We need 5,000 of these wheels a year. The wheel takes the drive from a small pinion and passes it to the last pinion of a servo's gear train.

Heights count from the wheel's underside. The driving pinion has 10 teeth, module 0.4, 25 degrees, shift +0.6; its axis is 9.5 mm away and its teeth span -0.45 to 2.35 mm. The ratio is 3.7:1.

The wheel sits on the last pinion's spigot: 11 teeth of module 0.5, 25 degrees, shift +0.6, with their tips turned to 6 mm. It reaches from 0 to 2.35 mm, and its end must stay clear, as it runs on a thrust face. The full teeth form a shoulder at 0.

An output shaft 6.5 mm across stands 11.1 mm from the axis. A 0.5 mm fillet joins it to a gear face 0.25 mm below your wheel. Torque at stall is 1.6 N m, occasionally. Everything runs in grease.

A ratio of 3.7 to a 10-tooth pinion gives 37 teeth. The tooth force at stall is 1.6 / 0.0074 = 216 N, so I use stainless 420, hardened after cutting.

The output shaft limits the diameter. Unshifted teeth would reach 15.6 mm and touch the fillet at its foot. A shift of -0.34 with tips at 15.3 mm leaves 0.13 mm there and 0.2 mm above.

The face is 2.2 mm. It stays within the driving pinion's teeth and leaves the spigot 0.15 mm proud for its thrust face.

The hole is broached to the spigot's own tooth form. Its flanks carry the torque at about 55 MPa. Its round tips, at 5.98 mm, press on the spigot by 0.02 mm and centre the wheel. The blank is turned and broached first, then hobbed on that hole so the teeth run true to it.

CAD program (build123d, mm):

```python
"""Third wheel."""

import math
from collections import namedtuple
from build123d import *

Gear = namedtuple("Gear", "module teeth shift tip_d face angle backlash")  # the backlash comes off each tooth
THIRD_WHEEL = Gear(0.4, 37, -0.34, 15.3, 2.2, 25, 0.015)
THIRD_PINION = Gear(0.5, 11, 0.6, 6.96, 4.5, 25, 0.01)
THIRD_SPIGOT = (6, 2.35)
KEYED_PRESS = 0.02  # the last pinion turns on a pin, and more would close its bore onto that


def polar(radius, degrees, x=0):
    return x + radius * math.cos(math.radians(degrees)), radius * math.sin(math.radians(degrees))


UP = (Align.CENTER, Align.CENTER, Align.MIN)


def root_d(gear):
    return gear.module * (gear.teeth - 2.5 + 2 * gear.shift)


def half_tooth(gear, radius):
    """Half the angle that a tooth fills at this radius, in degrees."""
    angle, pitch_r = math.radians(gear.angle), gear.module * gear.teeth / 2
    at = math.acos(min(pitch_r * math.cos(angle) / radius, 1))
    thickness = gear.module * (math.pi / 2 + 2 * gear.shift * math.tan(angle)) - gear.backlash
    return math.degrees(thickness / (2 * pitch_r) + math.tan(angle) - angle - math.tan(at) + at)


def tooth_gaps(gear):
    """All gaps of a gear, with round roots; a tooth stands on +x."""
    root, out, half_pitch = root_d(gear) / 2, gear.tip_d / 2 + 0.02, 180 / gear.teeth
    radii = [root + 0.45 * gear.module + (out - root - 0.45 * gear.module) * k / 4 for k in range(5)]
    left, right = ([polar(r, half_pitch + side * (half_pitch - half_tooth(gear, r))) for r in radii] for side in (-1, 1))
    with BuildSketch() as gap:
        with BuildLine():
            Spline(left)
            ThreePointArc(left[-1], polar(out, half_pitch), right[-1])
            Spline(right)
            ThreePointArc(left[0], polar(root, half_pitch), right[0])
        make_face()
    with BuildSketch() as gaps:
        with PolarLocations(0, gear.teeth):
            add(gap.sketch)
    return gaps.sketch


def socket_pilot(gear):
    """The drilled size of a toothed hole for this gear."""
    return math.ceil((root_d(gear) + 0.4 * gear.module) * 20) / 20


def socket_outline(gear, major_d, play=0.01):
    """Corners of the broached hole that takes this gear's teeth, out to major_d. Its tips are round, as the spigot that they press on."""
    radii = [socket_pilot(gear) / 2 + (major_d - socket_pilot(gear)) * k / 4 for k in range(3)]
    flank = [(r, half_tooth(gear, r) + math.degrees(play / r)) for r in radii]
    tip = [(major_d / 2, flank[-1][1] * k / 4) for k in range(-3, 4)]
    tooth = [(r, -a) for r, a in flank] + tip + flank[::-1]
    return [polar(r, 360 * k / gear.teeth + a) for k in range(gear.teeth) for r, a in tooth]


def socket(gear, major_d):
    with BuildSketch() as sketch:
        Polygon(*socket_outline(gear, major_d + 0.1), align=None)
        Circle(major_d / 2, mode=Mode.INTERSECT)
        Circle(socket_pilot(gear) / 2)
    return sketch.sketch


gear = THIRD_WHEEL
its_pinion = THIRD_PINION
spigot = THIRD_SPIGOT

with BuildPart() as wheel:
    Cylinder(gear.tip_d / 2, gear.face, align=UP)
    extrude(socket(its_pinion, spigot[0] - KEYED_PRESS), gear.face, dir=(0, 0, 1), mode=Mode.SUBTRACT)
    extrude(tooth_gaps(gear), gear.face, dir=(0, 0, 1), mode=Mode.SUBTRACT)

result = wheel.part
```
